The round housing of a drone's camera motor has a hole in its outer end, straight to the bearing. Close it with a neat cap; buyers see this face from the side.

Datum: the floor of a round recess in the housing's end, on the motor's axis. The recess is 16.7 mm across and 0.5 mm deep, with a 3.2 mm hole in the middle of its floor. Nothing turns against the cap and nothing stands outside it. It never has to come off.

It carries no load beyond a knock from a finger. It meets dust, damp grass and -10 to 40 °C. We build 150,000 craft a year with one cap each.

With no load and no need to open it, a glued disc is enough, and screws would only spoil the face. ABS moulds to a clean surface and takes adhesive well.

The disc is 16.6 mm across, which leaves 0.05 mm all round in the recess. It is 1.2 mm thick in the middle, so it stands 0.7 mm proud. A shallow ring groove, about 0.2 mm deep, runs round the face.

The back is flat. That gives the glue the whole floor of the recess, and lets the mould part at that face. The sprue feeds the middle of the back, where its stub ends up over the housing's hole and can't hold the disc off the floor. No mark shows on the outside.

The model, in build123d:

```python
"""Tilt motor cover."""

import math
from build123d import *

TILT_HOUSING_D = 21.5


def point(axis, h, u, v):
    """The point at h along an axis, with u and v on the other two."""
    return Vector({"X": (h, u, v), "Y": (u, h, v), "Z": (u, v, h)}[axis])


def outline(corners, axis, h, inset=0):
    """A polygon (u, v, corner radius) across an axis, drawn in by inset."""
    spots = [Vector(u, v) for u, v, _ in corners]
    hand = math.copysign(1, sum(a.cross(b).Z for a, b in zip(spots, spots[1:] + spots[:1])))
    lift = lambda p: point(axis, h, p.X, p.Y)
    turns = []
    for k, (p, (*_, r)) in enumerate(zip(spots, corners)):
        a, b = (p - spots[k - 1]).normalized(), (spots[(k + 1) % len(spots)] - p).normalized()
        bend = math.atan2(a.cross(b).Z, a.dot(b))
        p += Vector(-a.Y - b.Y, a.X + b.X) * (hand * inset / (1 + a.dot(b)))
        r = r and max(r - inset * math.copysign(1, bend * hand), 0.2)
        run = r * abs(math.tan(bend / 2))
        turns.append([lift(q) for q in (p - a * run, p + (b - a).normalized() * (r / math.cos(bend / 2) - r), p + b * run)])
    edges = []
    for (start, middle, end), following in zip(turns, turns[1:] + turns[:1]):
        if (end - start).length > 1e-6:
            edges.append(Edge.make_three_point_arc(start, middle, end))
        edges.append(Edge.make_line(end, following[0]))
    return Face(Wire(edges))


def turned(profile):
    """The face (radius, z) of a round piece."""
    return outline([(r, z, 0) for r, z in profile], "Y", 0)


r = TILT_HOUSING_D / 2 - 2.45
with BuildPart() as cover:
    revolve(turned([(0, 0), (r, 0), (r - 0.05, 1.15), (r - 1.4, 1.15), (r - 1.7, 0.95), (r - 2.4, 0.95), (r - 2.7, 1.2), (0, 1.2)]), Axis.Z)

result = cover.part
```
